One finger should release the dirt drawer of a robot vacuum cleaner: 3 mm down, with no more than 5 N. Measure heights from the underside of a shelf in the drawer, and depth from the axis of the 6.9 mm hole in that shelf, which is 2 mm thick.

The shaft above the shelf starts 9.5 mm ahead of the axis and is open to the tail, where the robot's rim is 12.5 behind. Two guide slots, in the plane of the axis, face each other 33.6 apart and end 40 apart; they are 1.9 wide at the shelf and widen upward by 0.6° a side. A ledge at 15 ends the downward travel. The robot's top has a rib with its lower edge at 41.8 and its front face 5.5 behind the axis. The catch must hold the drawer on it against about 10 N, snap in by itself when the drawer is pushed home, and come back up by a spring 9.5 mm in diameter round the axis. 300,000 a year.

The finger comes from the tail, so the body is a box open to the rear, 32.6 mm wide. Pressing on its floor moves the whole catch down.

On top a hook 18 mm wide reaches 44 mm high, 2.2 mm past the rib's lower edge. The 3 mm of travel frees it with 0.8 mm to spare. Its front is a 15° ramp, which the rib presses down as the drawer goes in. Its rear face is upright, so a pull on the drawer does not push it open.

The hook sits well above the spring and would tilt in a loose guide. Fins on both sides therefore run almost the full height of the box. They follow the slots' draft with 0.1 mm of play on each face.

A 6.6 mm stem passes through the shelf and centres the spring. A screw in its end, with a head wider than the hole, stops the catch at the top. ABS is stiff enough and is injection moulded in one piece, but it does not slide well enough. The foam seal ahead of the drawer keeps the 10 N on the hook while the finger presses, and the fins take about 12 N, because the hook is loaded above them. At a friction coefficient of 0.3 that makes 0.3 × 22 = 6.6 N before the spring, over the 5 N allowed. Before the catch is made, its material must change to acetal with PTFE: at about 0.15 the friction is 3.3 N, which leaves 1.7 N for the spring when pressed down.

CAD program (FreeCAD, mm):

```python
"""Bin catch."""

import math
import FreeCAD as App
import Part
from FreeCAD import Vector

DRAFT = 0.6
LEAN = math.tan(math.radians(DRAFT))
LARGE = dict(d=2.9, head=5.5, high=2.4, pilot=2.3, clear=3.3, boss=6.0)
HEIGHT = 81
BODY_R = 161
LID_TOP = 69.4
CATCH_Y = 148.5
CATCH_X = 20
CATCH_FRONT = 139
CATCH_SHELF = 28
CATCH_Z = 46
CATCH_W = 16.3
GUIDE_SLOT = 1.9
GUIDE_PLAY = 0.1
HOOK_Y = 154
HOOK_TOP = 72
HOOK_RAMP = 15

XZ = App.Placement(Vector(0, 0, 0), App.Rotation(Vector(1, 0, 0), 90))


def plate(x0, x1, y0, y1, radius, z, grow=0):
    """A rounded rectangle at the level z."""
    x0, x1, y0, y1, radius = x0 - grow, x1 + grow, y0 - grow, y1 + grow, radius + grow
    up = Vector(0, 0, 1)
    return Part.Wire([
        Part.makeLine(Vector(x0 + radius, y0, z), Vector(x1 - radius, y0, z)),
        Part.makeCircle(radius, Vector(x1 - radius, y0 + radius, z), up, 270, 360),
        Part.makeLine(Vector(x1, y0 + radius, z), Vector(x1, y1 - radius, z)),
        Part.makeCircle(radius, Vector(x1 - radius, y1 - radius, z), up, 0, 90),
        Part.makeLine(Vector(x1 - radius, y1, z), Vector(x0 + radius, y1, z)),
        Part.makeCircle(radius, Vector(x0 + radius, y1 - radius, z), up, 90, 180),
        Part.makeLine(Vector(x0, y1 - radius, z), Vector(x0, y0 + radius, z)),
        Part.makeCircle(radius, Vector(x0 + radius, y0 + radius, z), up, 180, 270),
    ])


def prism(face, start, end, taper=DRAFT):
    """A plate from the level start, where it has its size, to end, narrowing on the way; levels run toward -y."""
    inset = abs(end - start) * math.tan(math.radians(taper))
    solid = Part.makeLoft([plate(*face, start), plate(*face, end, -inset)], True, True)
    return solid.transformed(XZ.toMatrix())


def bar(corners, x0, x1):
    """A polygon of (y, z) corners extruded from x0 to x1."""
    points = [Vector(x0, y, z) for y, z in corners]
    return Part.Face(Part.makePolygon(points + points[:1])).extrude(Vector(x1 - x0, 0, 0))


def make_bin_catch():
    """Origin on the axis of its stem, +y toward the tail; the shelf's underside is at z = 28."""
    top, front, stem = LID_TOP - 0.4, CATCH_Y - CATCH_FRONT - 0.7, 6.6
    hook = HOOK_Y - CATCH_Y
    face = (-CATCH_W, CATCH_W, CATCH_Z, top, 1.5)
    part = prism(face, 0, front)
    body = Part.makeCylinder(BODY_R - 0.5, HEIGHT, Vector(0, -CATCH_Y, 0))
    part = part.fuse(prism(face, 0, -14).common(body)).removeSplitter()

    fin = lambda way, z: (way * (GUIDE_SLOT / 2 + (z - CATCH_SHELF - 2) * LEAN - GUIDE_PLAY), z)  # its guide fins follow the slot's draft
    fins = bar([fin(-1, CATCH_Z), fin(1, CATCH_Z), fin(1, top - 0.2), fin(-1, top - 0.2)], 0.7 - CATCH_X, CATCH_X - 0.7)
    part = part.fuse(fins).removeSplitter()
    part = part.cut(prism((-CATCH_W + 2, CATCH_W - 2, CATCH_Z + 2.2, top - 3.4, 2), -14, front - 2, 1.5))

    foot = hook - 0.8 - (HOOK_TOP - top + 0.2) / math.tan(math.radians(HOOK_RAMP))
    part = part.fuse(bar([(foot, top - 1), (hook, top - 1), (hook, HOOK_TOP), (hook - 0.8, HOOK_TOP), (foot, top - 0.2)], -9, 9)).removeSplitter()

    part = part.fuse(Part.makeCylinder(stem / 2, CATCH_Z + 0.5 - CATCH_SHELF, Vector(0, 0, CATCH_SHELF))).removeSplitter()
    depth = CATCH_Z - 2 - CATCH_SHELF
    pilot = LARGE["pilot"] / 2
    part = part.cut(Part.makeCone(pilot, pilot - depth * LEAN, depth, Vector(0, 0, CATCH_SHELF)))
    return part.removeSplitter()


result = make_bin_catch()
Part.show(result)
```
